- This part locks a robot joint's motor when power fails: a spring lifts it into the path of a star with three lobes.
- Datum: top of an aluminium plate, z = 0, in mm. The part's axis is 22 from the motor's.
- Guide: hardened bush, bore 4, outside 7, z −8.5 to 3.5.
- Spring: round the bush, 8.3 outside, standing on the plate, 3.7 high when pressed down.
- Star: z 6.3 to 7.8; lobes reach a radius of 19.6.
- Above the star an encoder disc turns at z 15.2 to 15.8, radius 18.
- Solenoid rod, 1.6 thick: comes through a 2 mm hole in a board whose underside is at z 22. It pushes down by 2.5, to z 19.2.
- If the solenoid is missing, the joint must still lock.
- Side force from a lobe: 28 N, applied as a blow.
- 6,000 a year.

The pin takes blows and slides in a hard bush, so it is turned from 42CrMo4, hardened, and ground on its shank to 3.95 mm.

A head of 9 mm, 2 mm thick, does two jobs: the spring pushes under it and the lobes strike its side. Pressed down it lies at 3.7 to 5.7 mm, 0.6 mm below the star. Raised by 2.5 mm it covers the star's full thickness, and the lobes overlap it by 2.1 mm. The shank still has 9.5 mm in its bush then, and 28 N acting 3.6 mm above the bush bends it with about 17 MPa, which leaves much for the blow.

Above the head a 3 mm stem reaches up to the solenoid's rod. At the head's 9 mm it would hit the encoder disc; at 3 mm it clears it by 2.5 mm. The stem is also too thick for the board's hole, so without a solenoid the pin stops there, with its head still in the star.

CAD program (CadQuery, mm):

```python
"""Small brake pin."""

import cadquery as cq

PLAY = 0.05  # pilots, on the diameter
PLATE = 8.5
STANDOFF = 22
PIN_HEAD_AT, PIN_HEAD_HIGH, PIN_STEM, PIN_STROKE = 3.7, 2, 3, 2.5
PIN_TOP = STANDOFF - PIN_STROKE - 0.3  # without its solenoid the pin stops under the board, its head still in the star
PIN = 4
PIN_HEAD = 9

shank, head, top = PIN - PLAY, PIN_HEAD, PIN_HEAD_AT + PIN_HEAD_HIGH

result = (
    cq.Workplane("XY", origin=(0, 0, -PLATE))
    .circle(shank / 2)
    .extrude(PLATE + PIN_HEAD_AT)
    .faces("<Z")
    .edges()
    .chamfer(0.3)
    .faces(">Z")
    .workplane()
    .circle(head / 2)
    .extrude(PIN_HEAD_HIGH)
    .faces(">Z")
    .edges()
    .chamfer(0.2)
    .faces(">Z")
    .workplane()
    .circle(PIN_STEM / 2)
    .extrude(PIN_TOP - top)
    .faces(">Z")
    .edges()
    .chamfer(0.2)
)
```
